- Job: the driven face of a slipping clutch that winds tape on a reel. A felt ring rubs on it, and it passes the torque to the spindle.
- Datum: the spindle's axis and the rear face of its rear bearing. The bearing's inner ring is 17.1 mm outside and takes the clutch's thrust.
- Spindle: 11.96 mm in diameter, with a flat 5.5 mm from the axis between 9.5 and 18 mm behind the datum.
- An arm 10 mm thick starts at the datum, with a 25 mm hole round the spindle.
- The felt is 44 mm outside with a 13 mm bore, and its front face must lie 17.5 mm behind the datum.
- Load: 46 N of thrust and 0.2 N m, slipping for hours at about 20 rpm.
- Quantity: 200 a year.

Only 7.5 mm lies between the arm and the felt, yet the thrust has to reach the bearing through the arm. That gives a turned piece with a flange and a neck.

The flange is 44 mm across, to back the whole felt, and 7 mm thick, which leaves 0.5 mm to the arm. The neck is 16 mm, so it passes the 25 mm hole freely and bears only on the bearing's inner ring.

Friction face and 12 mm bore are cut in one chucking, so the face runs true and the felt is pressed evenly. Stainless 303 turns well and won't rust under felt.

An M4 set screw in the middle of the flange's thickness holds the hub on the spindle's flat. At 5.5 mm from the axis, 0.2 N m is only 36 N. The outer 7 mm of its hole is clearance, so the thread is cut only near the bore.

The model, in build123d:

```python
"""Clutch hub. z runs rearward from the friction face; the datum, the rear face of the bearing, lies at z = -17.5."""

from build123d import *

RIGHT = (1, 0, 0)
CLEAR = {3: 3.4, 4: 4.5, 5: 5.5, 6: 6.6, 8: 9}  # ISO 273 medium
SET_Z = {"width knob": 6, "gearbox": 22, "roller": 7.5, "film knob": 30, "collar": 7, "clutch": -3.5, "back flange": 11}
PLATE_T = 10
FELT_D = 44
SPINDLE_D = 12
CLUTCH_Y = 27.5
CLUTCH_BORE = SPINDLE_D


def aim(point, way, turn=0):
    """The place at point whose z runs along way, turned about it. Facing front or to a side, its y is up."""
    across = (0, way[0], 0) if abs(way[0]) > 0.9 else (1, 0, 0)
    return Location(Plane(point, x_dir=across, z_dir=way)) * Rot(0, 0, turn)


def radial(place, r, z, angle=0):
    """On a round piece: the place r from its axis that looks outward."""
    return place * Rot(0, 0, angle) * aim((r, 0, z), RIGHT)


HERE = Location()
CUT = Mode.SUBTRACT
HANGING = (Align.CENTER, Align.CENTER, Align.MAX)


def outline(*points):
    """A sketch through corners (u, v), or (u, v, radius) where one is rounded."""
    with BuildSketch(mode=Mode.PRIVATE) as sketch:
        with BuildLine():
            Polyline(*[p[:2] for p in points], close=True)
        make_face()
        for u, v, r in (p for p in points if len(p) == 3 and p[2]):
            fillet(sketch.vertices().sort_by_distance((u, v, 0))[0], r)
    return sketch.sketch


def turned(*points, mode=Mode.ADD):
    """Revolves a half section (r, z) about z."""
    add(revolve(Plane.XZ * outline(*points), Axis.Z, mode=Mode.PRIVATE), mode=mode)


def stepped(start, *steps, bore=0, edge=0.5, lead=0):
    """A turned piece along z from start, in steps (diameter, z where it ends), with both ends chamfered; lead chamfers the bore."""
    section, z = [], start
    for d, end in steps:
        section += [(d / 2, z), (d / 2, end)]
        z = end
    if edge:
        first, last = section[0][0], section[-1][0]
        section = [(first - edge, start), (first, start + edge), *section[1:-1], (last, z - edge), (last - edge, z)]
    mouths = [(bore / 2, z - lead), (bore / 2, start + lead)] if lead else []
    turned((bore / 2 + lead, start), *section, (bore / 2 + lead, z), *mouths)


def drill(places, d, depth):
    with Locations(*places):
        Cylinder(d / 2, depth, align=HANGING, mode=CUT)


with BuildPart() as hub:
    stepped(PLATE_T - CLUTCH_Y, (16, -7), (FELT_D, 0), bore=CLUTCH_BORE, edge=0.3, lead=0.3)
    drill([radial(HERE, FELT_D / 2, SET_Z["clutch"], -90)], 4, 18)  # tapped M4
    drill([radial(HERE, FELT_D / 2, SET_Z["clutch"], -90)], CLEAR[4], 7)

result = hub.part
```
